- One of two uprights that carry a spray boom under a trolley and set its height in four positions, 200 mm apart.
- Datum: the post's foot.
- Foot: stands in a square socket, 36 mm inside, with an M8 cross bolt at 33 mm.
- An M8 eye bolt for a rope stay crosses at 370 mm.
- Top: slides in a square sleeve, 46 mm inside, with a 36 mm square mouth. In the lowest position the mouth is 1,294 mm up, and two M8 bolts cross at 1,483 and 1,683 mm. Each higher position moves these down by 200 mm.
- Welded angle guides, 4 mm thick and 40 mm long, on two corners from 1,303 mm up and at the top.
- Load: 385 N hanging; along the travel, 99 mm below the foot, 75 N, or 320 N with a boom tip caught. Cross bolts lie along the travel.
- Drips of liquid feed. 300 a year.

A square tube can't turn in its sleeve and offers flat faces to the bolts. 35 × 35 × 2 mm fits the 36 mm socket and mouth with 0.5 mm a side, and with its guides leaves 1.5 mm a side in the sleeve.

The worst section is the bolt hole at 1,283 mm, just below the mouth in the lowest position. Its section modulus is 2,015 mm³. 75 N × 1,382 mm gives 51 MPa; 320 N gives 219 MPa, just over 304's proof stress, so a caught tip may leave a slight set.

304 stainless needs no coating that sliding could scrape off. Sawn to 1,738 mm, it leaves room for the top guides above the last hole.

One jig drills all ten 9 mm cross holes. Seven form the height row, from 483 to 1,683 mm. The two lowest of these and the hole at 338 mm aren't needed for the four positions.

The part in FreeCAD (millimetres):

```python
"""Post."""

import FreeCAD as App
import Part
from FreeCAD import Vector

WALL, CORNER = 2, 4  # square tubes
CLEAR = {4: 4.5, 6: 6.6, 8: 9, 10: 11, 12: 13.5}  # clearance holes
POST = 35
POST_BOTTOM = 502
POST_TOP = 2240
FOOT_BOLT_Z = 535
STAY_Z, SPARE_HOLE_Z = 872, 840
HOLE_PITCH = 200
HEIGHT_HOLES = [985 + HOLE_PITCH * k for k in range(7)]
Y = Vector(0, 1, 0)
Z = Vector(0, 0, 1)


def rod(a, b, d):
    """A cylinder from a to b."""
    return Part.makeCylinder(d / 2, (b - a).Length, a, b - a)


def rounded_bar(width, height, length, corner):
    """Solid bar along z, from 0, with rounded corners."""
    bar = Part.makeBox(width, height, length, Vector(-width / 2, -height / 2, 0))
    uprights = [e for e in bar.Edges if abs(e.CenterOfMass.z - length / 2) < 1e-6]
    return bar.makeFillet(corner, uprights)


def box_tube(width, height, length, wall=WALL, corner=CORNER):
    """Rectangular hollow section along z, from 0."""
    outside = rounded_bar(width, height, length, corner)
    inside = rounded_bar(width - 2 * wall, height - 2 * wall, length, corner - wall)
    return outside.cut(inside)


def through(at, way, d, reach=60):
    """A hole through whatever lies within reach of the point."""
    return rod(at - way * reach, at + way * reach, d)


POST_HOLES = [z - POST_BOTTOM for z in (FOOT_BOLT_Z, SPARE_HOLE_Z, STAY_Z, *HEIGHT_HOLES)]


def make_post():
    post = box_tube(POST, POST, POST_TOP - POST_BOTTOM)
    for z in POST_HOLES:
        post = post.cut(through(Z * z, Y, CLEAR[8]))
    return post


result = make_post()
Part.show(result)
```
